To keep a toy robot's boot upright while the thigh swings ±15°, a link must join a fixed 4 mm steel pin at the hip to a parallel 3 mm steel pin in the boot, 51.5 mm straight below it. Measured outward from the robot's middle, the room at the upper pin runs from 20.2 to 30.3 mm, and at the lower pin from 17.7 to 37.3 mm; in between, a rib of the thigh stands 3.2 mm in front of the line through the pins. A child's push on the foot loads the link with 140 N, in tension or in compression. The robot needs two, so 200,000 a year, and they run dry.

Compression decides the section. The web is 3.6 x 4.6 mm, and 140 N makes only 8 MPa in it. Buckling is nearer: in the plane of swing both ends are hinged, and π² x 2,700 x 29 / 51.5² gives about 290 N, twice the load. The other way the web is thinner, but the long eyes keep its ends from leaning.

Acetal runs dry on steel pins, so the link needs no bushes. The lower eye is 19 mm long and nearly fills the boot's fork, which keeps the link from wandering sideways; the upper one is 7.6 mm long. The pressure on the pins stays under 5 MPa.

The mould parts along the middle of the web and opens along the pins. So both bores are tightest there, 0.1 mm over their pins, and widen toward their mouths, and the eyes taper the same way outside. Flared mouths lead the pins in.

The model, in build123d:

```python
"""Leg link."""

import math
from functools import cache
from build123d import *

WALL = 2.0  # head, torso and legs
PIN_PLAY = 0.1
HIP_Z = 142
KNEE_Z = 90.5
LINK_X = 24
LINK_T = 3.6
LINK_W = 4.6
HIP_X = 18.2
LINK_PIN_D = 4
TONGUE_W = 19
KNEE_X = 27.5
KNEE_PIN_D = 3
X = Vector(1, 0, 0)
Z = Vector(0, 0, 1)


def both(half):
    """A symmetric outline from its right half."""
    return [*half, *((-u, v, r) for u, v, r in reversed(half) if u)]


def mitres(points):
    """For each corner: the step that moves both its sides inward by 1, and whether it is convex."""
    flat = [Vector(u, v) for u, v, _ in points]
    hand = math.copysign(1, sum(a.cross(b).Z for a, b in zip(flat, flat[1:] + flat[:1])))
    found = []
    for before, here, after in zip(flat[-1:] + flat[:-1], flat, flat[1:] + flat[:1]):
        a, b = (Z.cross(run.normalized()) * hand for run in (here - before, after - here))
        found.append(((a + b) / max(1 + a.dot(b), 0.3), a.cross(b).Z * hand > 0))
    return found


def shrunk(points, inset):
    """The outline moved inward; inset is one size, or one for each corner."""
    insets = inset if isinstance(inset, list) else [inset] * len(points)
    return [(u + step.X * d, v + step.Y * d, r and max(r - d if convex else r + d, 0.4)) for (u, v, r), (step, convex), d in zip(points, mitres(points), insets)]


def outline(points, view, station=0):
    """A closed sketch of lines with rounded corners; a curve runs through points whose radius is None."""
    spots = [view(u, v, station) for u, v, _ in points]
    corners = []
    for k, (here, (_, _, r)) in enumerate(zip(spots, points)):
        a, b = spots[k - 1] - here, spots[(k + 1) % len(spots)] - here
        if r:
            half = math.radians(a.get_angle(b)) / 2
            cut = min(r / math.tan(half), 0.46 * a.length, 0.46 * b.length)
            a, b = a.normalized(), b.normalized()
            corners.append([here + a * cut, here + (a + b).normalized() * cut * (1 - math.sin(half)) / math.cos(half), here + b * cut])
        else:
            corners.append([here])
    edges, run = [], [corners[0][-1]]
    for corner, (_, _, r) in zip(corners[1:] + corners[:1], points[1:] + points[:1]):
        run.append(corner[0])
        if r is not None:
            edges.append(Edge.make_line(*run) if len(run) == 2 else Edge.make_spline(run, parameters=list(range(len(run)))))
            edges += [Edge.make_three_point_arc(*corner)] if r else []
            run = [corner[-1]]
    return Wire(edges)


def turned(profile, at, way, inset=0):
    """A revolve of (radius, station, corner radius) about the axis from at along way."""
    plane = Plane(origin=at, z_dir=way)
    if inset:
        profile = shrunk(both(profile), inset)[: len(profile)]
    points = [(max(r, 0), h, corner) for r, h, corner in profile]
    points += [(0, points[k][1], 0) for k in (-1, 0) if points[k][0] > 1e-6]
    across = (plane.x_dir + plane.y_dir * 0.6).normalized()
    return Solid.revolve(Face(outline(points, lambda r, h, _: plane.origin + across * r + plane.z_dir * h)), 360, Axis(at, way))


def rod(at, way, *steps):
    """A round solid through steps (station, diameter)."""
    return turned([(d / 2, h, 0) for h, d in steps], at, way)


def cut_away(*tools):
    for tool in tools:
        add(tool, mode=Mode.SUBTRACT, clean=False)


def join(*features):
    for feature in features:
        add(feature, clean=False)


@cache
def make_leg_link():
    """With the thigh it makes a parallelogram, which keeps the boot upright. The origin lies on the upper pin's axis, in the middle of the web, 24 mm out from the robot's middle; x points outward and z up."""
    length, eyes = HIP_Z - KNEE_Z, ((0, LINK_PIN_D, HIP_X + WALL + 0.7, 28.5), (KNEE_Z - HIP_Z, KNEE_PIN_D, KNEE_X - TONGUE_W / 2, KNEE_X + TONGUE_W / 2))
    with BuildPart() as part:
        with BuildSketch(Plane.YZ):
            with Locations((0, -length / 2)):
                Rectangle(LINK_W, length)
        extrude(amount=LINK_T / 2, both=True)
        for z, d, x0, x1 in eyes:
            join(rod((-LINK_X, 0, z), X, (x0, d + 2.9), (LINK_X, d + 3.2), (x1, d + 2.9)))
            cut_away(rod((-LINK_X, 0, z), X, (x0, d + 1.2), (x0 + 0.5, d + PIN_PLAY + 0.1), (LINK_X, d + PIN_PLAY), (x1 - 0.3, d + PIN_PLAY + 0.25), (x1, d + 1)))
    return part.part


result = make_leg_link()
```
